Two clamps, 130 mm apart, hang a gripper tube under a robot. Design their lower half, which the robot also stands on. Datum: the tube's axis, z up, x across. The tube has a groove 43 mm in diameter and 10.4 mm wide, between shoulders of 44 mm. The upper half of the clamp ends at z 0.6. Above it, a 6 mm strap with its underside at z 25 has M4 threads at x ±26.5. The ground is at z -39. Up to two ballast plates hang below, each 44 × 30 × 3 mm with holes 28 mm apart across the vehicle, and their screw heads are 2.2 mm high. They must stay off the ground. Worst load: a 490 N tow along the tube, with 585 N pressing down on the front clamp. The whole robot weighs up to 5.5 kg. Salt water; 2,400 a year.

Seen from the end, this is a flat outline with a half-round seat, so I cut it by laser from 10 mm 6061 plate, drill it on edge and hard anodise it. At 10 mm it fits the 10.4 mm groove, and the shoulders take the tow. On the cap's half alone they offer about 30 mm², or 16 MPa.

Two 4.5 mm holes at x ±26.5 pass M4 screws up to the strap. The top face stops at z -0.6, so the screws pull the tube tight before the halves meet. Taken as a point load over the 53 mm between screws, 585 N bends the cap with 7.8 N m. The section under the tube is 8.5 mm high, which gives 64 MPa against a yield of 240. As the halves never meet, the pull of the screws bends the cap too. At the 2 N m usual for M4 they would pull about 2.5 kN each, or 550 MPa by the same sum, and the cap would yield. So tighten them to 0.4 N m only, with threadlocker. They then pull about 500 N each, and with the 585 N added in full that makes 21 N m and 174 MPa.

The underside is at z -30. Two M4 threads at x ±14 take the plates, and with screw heads these end at z -38.2. Splayed feet at both sides reach z -39, so the screw heads stay 0.8 mm clear.

The model, in build123d:

```python
"""Clamp cap. Drawn lying flat: x runs across, y is up (the brief's z), and the tube's axis is the z axis, with the plate from z 0 to 10."""

from math import radians, sin, tan
from build123d import *

ARM_PLANE = 114  # height of the robot's datum plane above the ground; GRIPPER_Z is the tube's axis, counted from that plane
GRIPPER_Z = -75
COARSE = {2: 0.4, 2.5: 0.45, 3: 0.5, 4: 0.7, 5: 0.8, 6: 1}


def hole(at, along, d, depth, **more):
    """A drilled hole; more: tap, tap_depth, pitch, countersink, ream."""
    return {"at": list(Vector(at)), "along": list(Vector(along).normalized()), "d": d, "depth": depth, **more}


def tapped(at, along, m, tap_depth, depth, pitch=None):
    return hole(at, along, round(m - (pitch or COARSE[m]), 1), depth, tap=m, tap_depth=tap_depth, pitch=pitch or COARSE[m])


CLAMP_SCREW_X = 26.5
CLAMP_T = 10
CLAMP_BORE = 43
CLAMP_LUG = 30
TRIM_PITCH = 28
CLAMP_PLAY = 0.15
CLAMP_HALF = 31.5
FOOT_X, FOOT_DEEP = 38, ARM_PLANE + GRIPPER_Z  # the vehicle stands on four feet of the caps, with the ballast plates clear of the ground
CLAMP_CAP_HOLES = [h for s in (1, -1) for h in (hole((s * CLAMP_SCREW_X, -CLAMP_LUG, CLAMP_T / 2), (0, 1, 0), 4.5, 30), tapped((s * TRIM_PITCH / 2, -CLAMP_LUG, CLAMP_T / 2), (0, 1, 0), 4, 7, 9))]  # the threads take the trim weights for salt water
CUT = Mode.SUBTRACT


def outline(points, plane=Plane.XY):
    """A face through corners (u, v), rounded corners (u, v, radius) and arcs (u, v, "via")."""
    spots, stops = [Vector(p[0], p[1]) for p in points], []
    for k, p in enumerate(points):
        before, here, after = spots[k - 1], spots[k], spots[(k + 1) % len(points)]
        if len(p) == 2:
            stops.append([here])
        elif p[2] == "via":
            stops.append([before, here, after])
        else:
            a, b = (before - here).normalized(), (after - here).normalized()
            half = radians(a.get_angle(b)) / 2
            stops.append([here + a * (p[2] / tan(half)), here + (a + b).normalized() * (p[2] / sin(half) - p[2]), here + b * (p[2] / tan(half))])
    edges = []
    for stop, following in zip(stops, stops[1:] + stops[:1]):
        if len(stop) == 3:
            edges.append(Edge.make_three_point_arc(*stop))
        if (following[0] - stop[-1]).length > 1e-6:
            edges.append(Edge.make_line(stop[-1], following[0]))
    face = Face(Wire(edges))
    return plane * (face if face.normal_at().Z > 0 else -face)


def section(points):
    """Half a section about the z axis, from (radius, z)."""
    return outline(points, Plane.XZ)


def both_sides(half):
    """An outline from its port half."""
    return [p for p in half if p[0]] + [(-p[0], *p[1:]) for p in half[::-1] if p[0]]


def bores(holes):
    """What drill, reamer, tap and countersink take away."""
    tools = []
    for h in holes:
        r, wide = h["d"] / 2, h.get("ream", h["d"]) / 2
        mouth = [(wide, -0.5)]
        if "tap" in h:
            mouth = [(h["tap"] / 2, -0.5), (h["tap"] / 2, h["tap_depth"]), (r, h["tap_depth"])]
        if "countersink" in h:
            mouth = [(h["countersink"] / 2, -0.5), (h["countersink"] / 2, 0), (wide, h["countersink"] / 2 - wide)]
        tools.append(Plane(h["at"], z_dir=h["along"]) * Solid.revolve(section([(0, -0.5), *mouth, (wide, h["depth"]), (0, h["depth"] + 0.6 * r)]), 360, Axis.Z))
    return tools


def clamp_cap_flat():
    with BuildSketch() as flat:
        add(outline(both_sides([(CLAMP_HALF, -CLAMP_LUG, 1.2), (CLAMP_HALF + 1, -FOOT_DEEP, 1.5), (FOOT_X + 1, -FOOT_DEEP, 1.5), (CLAMP_HALF, -0.6, 1)])))
        with Locations((0, CLAMP_PLAY)):
            Circle(CLAMP_BORE / 2 + CLAMP_PLAY, mode=CUT)
    return flat.face()


flat = clamp_cap_flat()
thickness = CLAMP_T
holes = CLAMP_CAP_HOLES

with BuildPart() as piece:
    extrude(flat, amount=thickness, dir=(0, 0, 1))
    if holes:
        add(bores(holes), mode=CUT)

result = piece.part
```
